- Spreads the load of a lifting deck's 3 mm stainless sheet onto one of its four supports.
- Datum: axis of the support; y outward across the vehicle.
- The support's flat top, a ring from 40 to 70 mm across, lies 13.4 mm below the sheet. On it lies a rubber cushion, 80 mm across and 6 mm thick, which should be squeezed by a tenth; that takes 2.7 kN.
- Two bushes with 14 mm shanks stand on the support at y = ±27.5. Their 20 mm heads hold this part down, each in a 22 mm opening in the sheet, and they must centre the deck within 0.25 mm.
- Under the sheet, a rib's face is at y = -47.5 and the skirt's inner face at y = 78, with a 3 mm bend.
- The deck is hoisted by an M8 eye bolt at y = 55, also through a 22 mm opening in the sheet.
- Load 1.8 kN. Damp. 240 a year.

The cushion settles the thickness. Squeezed from 6 to 5.4 mm, it leaves 13.4 - 5.4 = 8 mm, so the pad is 8 mm plate. Stainless 304 welds to sheet and rib without a coating to spoil.

The pad must cover the whole 80 mm cushion, or its edge would mark the rubber. I make it 100 × 120 mm, set against the rib so that the weld there carries load straight into it. Outward it ends at y = 72.5, short of the bend. Over the support's ring the cushion sees the 2,700 N of its squeeze on about 2,200 mm², or 1.2 MPa. The load of 1,800 N doesn't add to that: it only takes the pull on the bush heads down to 900 N, so the deck stays held.

Two 14.5 mm holes fit the bushes with 0.25 mm to each side, which centres the deck. The third hole is tapped M8 for the eye bolt, and 8 mm of thread is plenty for a quarter of the deck.

The blank is laser-cut. All four pads are drilled and tapped in one jig after welding, because the distances between them matter more than any one pad.

The part in CadQuery (millimetres):

```python
"""Deck pad. The origin is the middle of its top face, 12.5 outward (+y) of the support's axis."""

import cadquery as cq

FRAME_T = 5
POST_Y = 215
SLEEVE_PCD = 55
RIB_Y = 165
PAD_T, PAD_L, PAD_W = 8, 100, 120
PAD_Y = RIB_Y + FRAME_T / 2 + PAD_W / 2
DECK_BUSH_HOLE = 14.5
EYE_Y = 270  # M8 in each pad, for a DIN 580 eye bolt to lift the deck by


def grid(span, centre=(0, 0)):
    """The corners of a rectangle of screws, or its two ends if it has no width."""
    return sorted({(centre[0] + i * span[0] / 2, centre[1] + j * span[1] / 2) for i in (-1, 1) for j in (-1, 1)})


PAD_HOLES, PAD_EYE = grid((0, SLEEVE_PCD), (0, POST_Y - PAD_Y)), (0, EYE_Y - PAD_Y)

pad = (
    cq.Workplane("XY")
    .rect(PAD_L, PAD_W)
    .extrude(-PAD_T)
    .edges("|Z")
    .fillet(6)
    .faces(">Z")
    .workplane(origin=(0, 0, 0))
    .pushPoints(PAD_HOLES)
    .hole(DECK_BUSH_HOLE)
    .faces(">Z")
    .workplane(origin=(0, 0, 0))
    .pushPoints([PAD_EYE])
    .hole(8)  # M8
)

result = pad
```
